- Drives filtered pool water upward through a duct: at least 7.5 m³/h.
- Datum: a step on the motor shaft, where its flat begins; heights upward.
- Shaft: 7 diameter, flat 2.75 from the axis, from 0 to 9. Its end has a right-hand M3 thread.
- Duct: bore 53.7 at 0.5, narrowing to 53.4 at 12.
- Below, the motor's nose ends at −4.
- 2,800 rpm, anticlockwise seen from above; 0.12 Nm, 0.17 Nm peak.
- Fine sand, chlorine or salt, 5 to 35 °C.
- 60,000 a year.

Glass-filled PP takes up almost no water, so the blades keep their gap to the duct. At 52 mm across, that gap is 0.7 to 0.8 mm.

Four helical blades have a pitch of 48 mm. Without slip, 46.7 turns a second would move water at 2.2 m/s through 1,950 mm² between hub and tip, or 15.7 m³/h. That is twice the need and leaves room for slip and back pressure.

Each blade sweeps 68 degrees, so the four leave gaps when seen from above. The mould's halves can then meet along the blades and open straight, without slides. For the upper half, the hub narrows upward by 0.7 degrees. Under the blades that taper would hold the lower half back by up to 0.12 mm a side, so there the hub narrows downward by 0.7 degrees, from 14.6 mm across at a height of 9.5 mm to 14.4 mm at the foot. In the gaps, steps of up to 0.3 mm part the two tapers; they lean 3 degrees, so that the mould's halves don't rub as they shut. The blades are 2.2 mm thick, measured along the axis.

The hub is 15 mm across and 12 mm high. Its D-shaped bore is 9 mm deep and rests on the shaft's step; an M3 screw holds it through the 3 mm above. The blades are left-handed, to lift water in the given direction of rotation, and their drag then turns the hub so as to tighten the screw.

The part in build123d (millimetres):

```python
"""Impeller. The shaft's step, from which the brief counts heights, is at z = 95 (IMPELLER_Z)."""

import math
from build123d import *

DRAFT = 0.7
SHAFT_D, SHAFT_FLAT = 8, 3  # defaults of keyed(), not used here: this shaft is PUMP_END_D across, with its flat PUMP_FLAT from the axis
IMPELLER_Z, IMPELLER_D, IMPELLER_HUB_D, BLADES, BLADE_PITCH, BLADE_START, BLADE_SWEEP = 95, 52, 15, 4, 48, 10, 68
PUMP_END_D = 7
PUMP_FLAT = 2.75


def polar(r, angle, centre=(0, 0)):
    return centre[0] + r * math.cos(math.radians(angle)), centre[1] + r * math.sin(math.radians(angle))


def peg(d, z0, z1, at=(0, 0), draft=DRAFT):
    """A round boss or hole, d across at z0, that narrows toward z1."""
    far = d / 2 - abs(z1 - z0) * math.tan(math.radians(draft))
    base = Plane((*at, z0), z_dir=(0, 0, z1 - z0))
    return Solid.make_cone(d / 2, far, abs(z1 - z0), base) if draft else Solid.make_cylinder(d / 2, abs(z1 - z0), base)


def hole(d, z0, z1, at=(0, 0)):
    return peg(d, z0, z1, at, 0)


def grown(face, by):
    return Face(face.outer_wire().offset_2d(by, Kind.INTERSECTION)) if by else face


def block(face, z0, z1, draft=DRAFT):
    """An outline at z0, drawn to z1, where it is smaller by the draft."""
    if not draft:
        return Solid.extrude(Pos(0, 0, z0) * face, (0, 0, z1 - z0))
    far = grown(face, -abs(z1 - z0) * math.tan(math.radians(draft)))
    return Solid.make_loft([Pos(0, 0, z0) * face.outer_wire(), Pos(0, 0, z1) * far.outer_wire()], ruled=True)


def keyed(d=SHAFT_D, flat=SHAFT_FLAT):
    """The section of a shaft with a flat."""
    half = math.sqrt(d * d / 4 - flat * flat)
    return Face(Wire([Edge.make_three_point_arc((flat, half), (-d / 2, 0), (flat, -half)), Edge.make_line((flat, -half), (flat, half))]))


def steps(a, b, count):
    return [a + (b - a) * i / count for i in range(count + 1)]


def lofted(skin, us, vs):
    """One face lofted through sections of a skin."""
    return Shell.make_loft([Wire([Edge.make_spline([skin(u, v) for u in us], parameters=us)]) for v in vs]).face()


def panel(outside, inside, us, vs, inner_vs=None):
    """A wall between two skins, closed along its four edges."""
    faces = [lofted(outside, us, vs), lofted(inside, us, inner_vs or vs)]
    rims = [Face.make_surface_from_curves(a, b) for a, b in zip(faces[0].edges(), faces[1].edges())]
    return Solid(Shell(faces + rims)).fix()


PUMP_SHAFT_TOP = IMPELLER_Z + 9
BLADE_T = 2.2


def blade_skin(rise):
    """A left-handed helicoid from inside the hub to the tip: the impeller's drag tightens its screw."""
    return lambda u, v: Vector(*polar(7 + (IMPELLER_D / 2 - 7) * u, -BLADE_SWEEP * v), IMPELLER_Z + 0.4 + rise + BLADE_PITCH * BLADE_SWEEP * v / 360)


top = PUMP_SHAFT_TOP + 3
vane = panel(blade_skin(BLADE_T), blade_skin(0), steps(0, 1, 3), steps(0, 1, 10))
# The mould's lower half forms the hub under the blades, so there it narrows downward. The room under a blade starts in the blade's middle and ends just past its edges;
# it runs down and toward the axis, so that its two ends lean 3 degrees where the mould's halves shut
room = Solid.extrude(lofted(blade_skin(BLADE_T / 2), steps(0, 1, 3), steps(-0.02, 1.02, 10)), (*polar(-1.2, -BLADE_SWEEP / 2), -12))
under = room - peg(IMPELLER_HUB_D - 0.3, top, IMPELLER_Z - 12)
with BuildPart() as impeller:
    add(peg(IMPELLER_HUB_D, IMPELLER_Z, top))
    add([Rot(0, 0, 360 * k / BLADES + BLADE_START) * under for k in range(BLADES)], mode=Mode.SUBTRACT)
    add([Rot(0, 0, 360 * k / BLADES + BLADE_START) * vane for k in range(BLADES)])
    add([block(keyed(PUMP_END_D + 0.04, PUMP_FLAT + 0.02), PUMP_SHAFT_TOP, IMPELLER_Z, -0.55), hole(3.2, IMPELLER_Z, top)], mode=Mode.SUBTRACT)

result = impeller.part
```
